Design the piece that joins the right foot plate of a walking trainer to its ankle pin, outside the foot. From the ankle axis, the plate's underside is 8 mm down and the floor 20 mm down. The plate's outer edge is 17 mm from the ankle block's face, and four M6 screws enter it from below, 8 mm ahead and 34 mm behind the axis, 29 and 52 mm from the block's face. A 16 mm pin with a 17.5 mm head is pressed in from the foot's side. A 12 mm pin, 33.2 mm behind and 7.4 mm below, takes up to 530 N from a spring 14 mm from the bracket's face, which stays 2 mm off the block. A groove in the block, 7.5 mm deep between radii of 11 and 18.5 mm, ends 40° ahead of straight down; the foot must stop there at 15° toes up. One hundred a year.

The plate lies beside the joint and close to the floor, so the bracket is an L: an upright cheek on the pins and a flat tongue under the plate. I mill it from solid 7075, so the corner needs no joint.

The cheek fills the 15 mm between its outer face and the plate's edge. That length matters for the spring pin. About the middle of its seat, 530 N gives some 11 N m, and with the direct load about 28 MPa at the edge of the hole.

The tongue is 10 mm thick, which ends 18 mm below the axis and leaves 2 mm to the floor. It reaches 45 mm under the plate and has countersunk holes, so no screw head touches the ground. An 18 mm bore along the axis grazes its top and lets the pin's head pass.

A curved lug, 9 mm high and 50° long, stands in the block's groove. Its front edge lies 25° ahead of straight down, so it meets the groove's end after 15°.

The model, in CadQuery:

```python
"""Right foot bracket, drawn as the left one and mirrored at the end.

The ankle axis is z, outward from the foot, with the ankle block's face at z = -3. y is up; x points back, and forward once mirrored.
"""

from math import cos, radians, sin
import cadquery as cq


def polar(r, angle):
    return r * cos(radians(angle)), r * sin(radians(angle))


LEAD_IN = 0.5
CLEARANCE = {3: 3.4, 4: 4.5, 5: 5.5, 6: 6.6, 8: 9, 10: 11}  # ISO 273 medium
LINK_Z = 12  # middle of the ankle block's width
ANKLE_RANGE = (-25, 15)  # toes down, toes up
ANKLE_W = 30
ANKLE_R = 17.5
PIVOT_D = 16
PIVOT_HEAD_D = 17.5
PIVOT_HEAD_T = 2
ANKLE_WASHER = 2
ANKLE_STOP_R, ANKLE_STOP_HALF, ANKLE_STOP_H = 12.5, 25, 9  # a curved lug ends the swing toes up
HEEL_PIN_D, HEEL_PIN = 12, polar(34, ANKLE_RANGE[0] / 2)  # lifts a plunger in the ankle block against the spring; the plunger's stem ends the swing toes down
CHEEK_T, CHEEK_REAR, TONGUE_L, TONGUE_T = 15, 44, 60, 10
CHEEK_Z = LINK_Z - ANKLE_W / 2 - ANKLE_WASHER
FOOT_Y = -8
FOOT_SCREWS = [(x, d) for x in (-8, 34) for d in (27, 50)]  # fore and aft, in from the cheek's face


def make_left_foot_bracket():
    floor = FOOT_Y - TONGUE_T
    cheek_face = cq.Workplane("XY", origin=(0, 0, CHEEK_Z))
    sole = cq.Workplane("XZ", origin=(0, floor, 0))

    tongue = (
        cq.Workplane("XZ", origin=(0, FOOT_Y, 0))
        .polyline([
            (-ANKLE_R, CHEEK_Z),
            (-ANKLE_R, CHEEK_Z - TONGUE_L),
            (CHEEK_REAR, CHEEK_Z - TONGUE_L),
            (CHEEK_REAR, CHEEK_Z),
        ])
        .close()
        .extrude(TONGUE_T)
        .edges("|Y and <Z")
        .fillet(8)
    )

    cheek = (
        cq.Workplane("XY", origin=(0, 0, CHEEK_Z))
        .polyline([
            (-ANKLE_R, floor),
            (CHEEK_REAR, floor),
            (CHEEK_REAR, 2),
            (6, ANKLE_R),
            (-ANKLE_R, ANKLE_R),
        ])
        .close()
        .extrude(-CHEEK_T)
        .edges("|Z and >Y")
        .fillet(ANKLE_R)
        .edges("|Z and >X")
        .edges(">Y")
        .fillet(8)
    )

    first, last = 270 - ANKLE_STOP_HALF, 270 + ANKLE_STOP_HALF
    stop = (
        cq.Workplane("XY", origin=(0, 0, CHEEK_Z))
        .moveTo(*polar(ANKLE_STOP_R, first))
        .threePointArc(polar(ANKLE_STOP_R, 270), polar(ANKLE_STOP_R, last))
        .lineTo(*polar(ANKLE_R, last))
        .threePointArc(polar(ANKLE_R, 270), polar(ANKLE_R, first))
        .close()
        .extrude(ANKLE_STOP_H)
    )

    pivot_head = (
        cq.Workplane("XY", origin=(0, 0, CHEEK_Z - TONGUE_L))
        .circle((PIVOT_HEAD_D + 0.5) / 2)
        .extrude(TONGUE_L - CHEEK_T + PIVOT_HEAD_T)
    )

    screw_d = CLEARANCE[6]
    return (
        tongue.union(cheek)
        .union(stop)
        .copyWorkplane(cheek_face)
        .pushPoints([(0, 0)])
        .hole(PIVOT_D, CHEEK_T)
        .copyWorkplane(cheek_face)
        .pushPoints([HEEL_PIN])
        .cskHole(HEEL_PIN_D, HEEL_PIN_D + 2 * LEAD_IN, 90, CHEEK_T)
        .cut(pivot_head)
        .copyWorkplane(sole)
        .pushPoints([(x, CHEEK_Z - d) for x, d in FOOT_SCREWS])
        .cskHole(screw_d, screw_d + 2 * 3.42, 90, TONGUE_T)  # ISO 10642
    )


piece = make_left_foot_bracket()

result = piece.mirror("YZ")
```
